- Job: the wearing shoe on which a 1.77 kg survey drone slides to a stop, on stubble and gravel. It also holds the camera's window.
- Datum: x 0 on the centreline, y forward, z 0 on the ground.
- The body's belly lies about 5 mm above the ground at y 300 and rises towards both ends.
- M3 threads in the body: x ±13 at y 212 and y 340. One more, x 0, y 386, is in a separately bonded nose, so hole positions may scatter by 0.5 mm. Each thread sits in a boss 8 mm across, which stands 0.5 mm out of the belly.
- Window: glass 30 mm across and 2 mm thick, centred at y 300. The body has a 33.6 mm hole there. The camera's lens can come down to z 9.6.
- The thrower's finger wells begin at x ±28.
- Worst load: about 100 N on one stone, 6 mm across.
- Stations replace it themselves, and must be able to change the glass.
- Needed: 60 a year, plus spares.

A skid has to wear slowly, spread a stone's blow and come off easily. PA12 is tough and slides well, and sintering gives the curved top that fits the belly.

The shoe is 230 x 46 mm, flat from about y 214 to 369 and turned up at both ends so that it rides over stubble. Its sole is 2.5 mm thick on cross ribs 16 mm apart. I estimate 10 MPa for 100 N on a 6 mm spot between ribs. It is sintered flat, so the layers lie across the landing load.

Five flanged screws sit in wells, with their heads more than 1 mm above the ground. The two at y 340, nearest the window, have round 3.6 mm holes and place the shoe. The other three have slots 1 mm longer, which absorb the scatter.

The glass enters from below against a ledge, with its face 6 mm above the ground; only taller stones can reach it. With the shoe off, it can be pushed out.

The model, in build123d:

```python
"""Belly skid. The ribbed wear shoe that it slides on; five sunk screws hold it. The window is bedded in silicone against a ledge, 6 above the sole, and is pushed out with the shoe off."""

import math
from bisect import bisect
from build123d import *

CHORD_Z = 34  # the plane through the leading and trailing edges; the skids stand on z = 0
JOINT_X, TIP_X = 139, 498
ROOT_LE, ROOT_TE, TIP_LE, TIP_TE = 348, -18, 52, -95
NOSE_LINE = [(0, 477), (20, 473.5), (40, 458.5), (60, 428), (80, 400), (110, 372.5), (JOINT_X, ROOT_LE)]
UP, DOWN = 1, -1
WING_TOP = [(0, 0), (0.15, 12.8), (0.3, 24.3), (0.45, 32.5), (0.6, 32.5), (0.75, 23.5), (0.9, 9), (1, 0)]
TIP_DEPTH, CENTRE_DEPTH = 0.35, 1.26  # as a share of the section at the joint
UNDER_SLOPE, FLAT_FROM, CHIN = 0.04, 0.5, 2.2  # the underside is flat behind this station, and curves up by this power ahead of it
KEEL = {UP: [(0, 0), (0.12, 13), (0.24, 27.5), (0.36, 45), (0.48, 60), (0.6, 66), (0.7, 58.5), (0.8, 40.5), (0.9, 20.5), (1, 4)],
        DOWN: [(0, 0), (0.12, 8.5), (0.24, 17.5), (0.36, 25.5), (0.48, 28.6), (0.6, 29), (0.7, 28.7), (0.8, 25), (0.9, 15), (1, 4)]}  # belly
HUMP_FADE = {UP: [(0, 1), (20, 0.84), (40, 0.55), (60, 0.3), (80, 0.14), (110, 0.02), (JOINT_X, 0)],
             DOWN: [(0, 1), (20, 0.97), (40, 0.8), (60, 0.5), (80, 0.23), (110, 0.03), (JOINT_X, 0)]}
RIDGE = {UP: -0.004, DOWN: 0}  # the halves of the back meet in a faint crease
BOSS_RISE = [(0, 24.5), (10, 23), (18, 19), (26, 13), (38, 6), (50, 2.5), (70, 0.4), (100, 0)]  # the motor boss across x
BOSS_FADE = [(0, 1), (23, 0.62), (50, 0.2), (68, 0.06), (90, 0)]  # and along y
STATIONS = [math.sin(math.pi / 2 * k / 36) for k in range(31)] + [0.975, 0.987, 1]
SKIN, WEB, WALL = 0.8, 0.8, 1.2
BOND = 0.1
LINING = SKIN + BOND  # what is bonded under a skin lies this far under the outside
EDGE = SKIN + BOND / 2  # half the trailing edge
FORMER = 1.6
SKID_Y, SKID, SKID_SOLE, SKID_TREAD = 298, (230, 46), (205, 378), 2.5  # the sole's two corners before they are rounded; it is flat between the roundings, and rises towards the belly at both ends
SKID_RIBS, SKID_RIB_X = [*range(212, 280, 16), *range(324, 390, 16)], 7.5
SKID_SCREWS, SKID_BOSS, SKID_LAND, SKID_WELL = [(13, 212), (-13, 212), (13, 340), (-13, 340), (0, 386)], (8, 5), 1.5, 7.6
SKID_HOLE, SKID_POCKET, SKID_WANDER = 3.6, 8.8, [1, 1, 0, 0, 1]  # M3, ISO 273 coarse; the two screws by the window place the shoe, and the far three lie in slots this much longer than wide
CAMERA_Y = 300
GLASS = (30, 2)
GLASS_Z = 6
WINDOW_RING = 33


def smooth(rows, start=None, end=None):
    """The cubic spline through rows (u, v), with these slopes at its ends if given."""
    u, v = zip(*rows)
    h = [b - a for a, b in zip(u, u[1:])]
    d = [(b - a) / w for a, b, w in zip(v, v[1:], h)]
    system = [(0, 2, 1, 3 * d[0]) if start is None else (0, 1, 0, start)]
    system += [(h[i], 2 * (h[i - 1] + h[i]), h[i - 1], 3 * (h[i] * d[i - 1] + h[i - 1] * d[i])) for i in range(1, len(h))]
    system += [(1, 2, 0, 3 * d[-1]) if end is None else (0, 1, 0, end)]
    upper, slope = [0], [0]
    for a, b, c, r in system:
        pivot = b - a * upper[-1]
        upper, slope = upper + [c / pivot], slope + [(r - a * slope[-1]) / pivot]
    for i in range(len(u) - 1, 0, -1):
        slope[i] -= upper[i] * slope[i + 1]

    def value(at):
        i = min(max(bisect(u, at) - 1, 0), len(h) - 1)
        t = (at - u[i]) / h[i]
        return (1 - t) ** 2 * ((1 + 2 * t) * v[i] + t * h[i] * slope[i + 1]) + t * t * ((3 - 2 * t) * v[i + 1] + (t - 1) * h[i] * slope[i + 2])
    return value


PANEL_SPAN = TIP_X - JOINT_X
LE_SLOPE, TE_SLOPE = (TIP_LE - ROOT_LE) / PANEL_SPAN, (TIP_TE - ROOT_TE) / PANEL_SPAN
nose_line, wing_top = smooth(NOSE_LINE, -0.05, LE_SLOPE), smooth(WING_TOP)
keel = {side: smooth(rows) for side, rows in KEEL.items()}
hump_fade = {side: smooth(rows, RIDGE[side], 0) for side, rows in HUMP_FADE.items()}
boss_rise, boss_fade = smooth(BOSS_RISE, 0, 0), smooth(BOSS_FADE, None, 0)


def wing(x, s, side):
    """A point on the outside of the wing panel."""
    out = x - JOINT_X
    le, te = ROOT_LE + LE_SLOPE * out, ROOT_TE + TE_SLOPE * out
    y = le + (te - le) * s * s
    if side == UP:
        return x, y, CHORD_Z + (1 + (TIP_DEPTH - 1) * out / PANEL_SPAN) * wing_top(s) + EDGE * s * s
    return x, y, CHORD_Z - (UNDER_SLOPE * (y - te) + EDGE) * (1 - max(1 - s / FLAT_FROM, 0) ** CHIN)


def body(x, s, side):
    """A point on the outside of the centre body: the wing's section, the hump and the motor boss."""
    y = nose_line(x) * (1 - s * s)
    plain = side * (wing(JOINT_X, s * math.sqrt(ROOT_LE / (ROOT_LE - ROOT_TE)), side)[2] - CHORD_Z)
    deepen = (CENTRE_DEPTH - 1) * (1 - s ** 4)
    hump = (keel[side](s) - plain * (1 + deepen)) * hump_fade[side](x)
    boss = boss_rise(min(x, BOSS_RISE[-1][0])) * boss_fade(min(y, BOSS_FADE[-1][0]))
    return x, y, CHORD_Z + side * (plain * (1 + deepen * (1 - x / JOINT_X)) + hump + boss)


def normal(surface, x, s, side, step=1e-4):
    along = Vector(surface(x, s + step, side)) - Vector(surface(x, s - step, side))
    across = Vector(surface(x + step, s, side)) - Vector(surface(x, s, side))
    return along.cross(across).normalized() * side


def under(surface, x, s, side, depth):
    """The point of the section at x that lies depth under the outside."""
    out = normal(surface, x, s, side)
    way = Vector(0, out.Y * (s < 1), out.Z * (s > 0))
    return Vector(surface(x, s, side)) - way * (depth / way.length ** 2)


def station(surface, x, y):
    front, back = surface(x, 0, UP)[1], surface(x, 1, UP)[1]
    return math.sqrt(min(max((front - y) / (front - back), 0), 1))


def height(surface, x, y, side, depth=LINING):
    """The z at which the plumb line through x, y lies depth under the outside."""
    aim = y
    for _ in range(4):
        point = under(surface, x, station(surface, x, aim), side, depth)
        aim += y - point.Y
    return point.Z


def section(surface, x, side, depth, stations=STATIONS):
    return Edge.make_spline([under(surface, x, s, side, depth) for s in stations], parameters=list(stations))


def between(first, last, count):
    return [first + (last - first) * k / count for k in range(count + 1)]


def layer(surface, places, side, outer, inner, stations=STATIONS):
    """The sheet between two depths under the outside, lofted through the sections at these x."""
    wires = []
    for x in places:
        a, b = section(surface, x, side, outer, stations), section(surface, x, side, inner, stations)
        wires.append(Wire([a, Edge.make_line(a @ 1, b @ 1), b, Edge.make_line(b @ 0, a @ 0)]))
    return Solid.make_loft(wires, ruled=len(wires) == 2)


WINDOW_TOP = GLASS_Z + GLASS[1] + WALL
SKID_SEATS = [Pos(x, y, round(height(body, abs(x), y, DOWN, 0) - 0.5, 1)) for x, y in SKID_SCREWS]
MIN_Z = (Align.CENTER, Align.CENTER, Align.MIN)


def block(u0, u1, v0, v1, radius=0, mode=Mode.ADD):
    with Locations(((u0 + u1) / 2, (v0 + v1) / 2)):
        RectangleRounded(abs(u1 - u0), abs(v1 - v0), radius, mode=mode) if radius else Rectangle(abs(u1 - u0), abs(v1 - v0), mode=mode)


def disc(u, v, d, mode=Mode.SUBTRACT):
    with Locations((u, v)):
        Circle(d / 2, mode=mode)


def oblong(d, wander):
    """A round hole, or one drawn out along v by wander."""
    SlotOverall(d + wander, d, rotation=90) if wander else Circle(d / 2)


def rounded(corners):
    """A face through corners (u, v, radius)."""
    with BuildSketch() as face:
        Polygon(*[c[:2] for c in corners], align=None)
        for u, v, radius in corners:
            if radius:
                fillet(face.vertices().sort_by_distance((u, v, 0))[0], radius)
    return face.sketch


def turned(*profile):
    """A body of revolution about z through (radius, z)."""
    with BuildPart() as part:
        with BuildSketch(Plane.XZ):
            Polygon(*profile, align=None)
        revolve(axis=Axis.Z)
    return part.part


(long, wide), (heel, toe), r = SKID, SKID_SOLE, GLASS[0] / 2
front, back = SKID_Y + long / 2, SKID_Y - long / 2

def shoe(tread, wall):
    with BuildPart() as part:
        with BuildSketch(Plane.YZ):
            add(rounded([(back, height(body, 0, back, DOWN, 0) + tread - 1.5, 0), (heel, tread, 60), (toe, tread, 90), (front, height(body, 0, front, DOWN, 0) + tread - 1.5, 0), (front, 12, 0), (back, 12, 0)]))
        extrude(amount=wide / 2)
        with BuildSketch():
            with Locations((0, SKID_Y)):
                SlotOverall(long - 2 * wall - 0.2, wide - 2 * wall - 0.2, rotation=90)
        extrude(amount=12, mode=Mode.INTERSECT)
    return part.part

with BuildPart() as hollow:
    add(shoe(SKID_TREAD, FORMER))
    with BuildSketch():
        for y in SKID_RIBS:
            block(-1, wide, y - WALL / 2, y + WALL / 2)
        block(SKID_RIB_X - WEB / 2, SKID_RIB_X + WEB / 2, back, front)
        disc(0, CAMERA_Y, WINDOW_RING + 4, Mode.ADD)
        for (x, y), wander in zip(SKID_SCREWS, SKID_WANDER):
            with Locations((abs(x), y)):
                oblong(SKID_WELL + 2 * FORMER, wander)
    extrude(amount=12, mode=Mode.SUBTRACT)
with BuildPart() as skid:
    add(shoe(0, 0))
    add(hollow.part, mode=Mode.SUBTRACT)
    add(layer(body, between(-5, 30, 7), DOWN, -BOND, 9, between(0.3, 0.82, 18)), mode=Mode.SUBTRACT)
    mirror(about=Plane.YZ)
    with Locations((0, CAMERA_Y)):
        Cylinder(WINDOW_RING / 2, WINDOW_TOP, align=MIN_Z)
        add(turned((0, 0), (r + 2.2, 0), (r + 0.2, 2.4), (r + 0.2, GLASS_Z + GLASS[1]), (r - 2, GLASS_Z + GLASS[1]), (r - 2, WINDOW_TOP), (0, WINDOW_TOP)), mode=Mode.SUBTRACT)
    for d, start, depth in ((SKID_POCKET, 0, SKID_BOSS[1]), (SKID_HOLE, 0, -SKID_LAND), (SKID_WELL, -SKID_LAND, -10)):
        for seat, wander in zip(SKID_SEATS, SKID_WANDER):
            with BuildSketch(Plane(seat).offset(start)):
                oblong(d, wander)
            extrude(amount=depth, mode=Mode.SUBTRACT)

result = skid.part
```
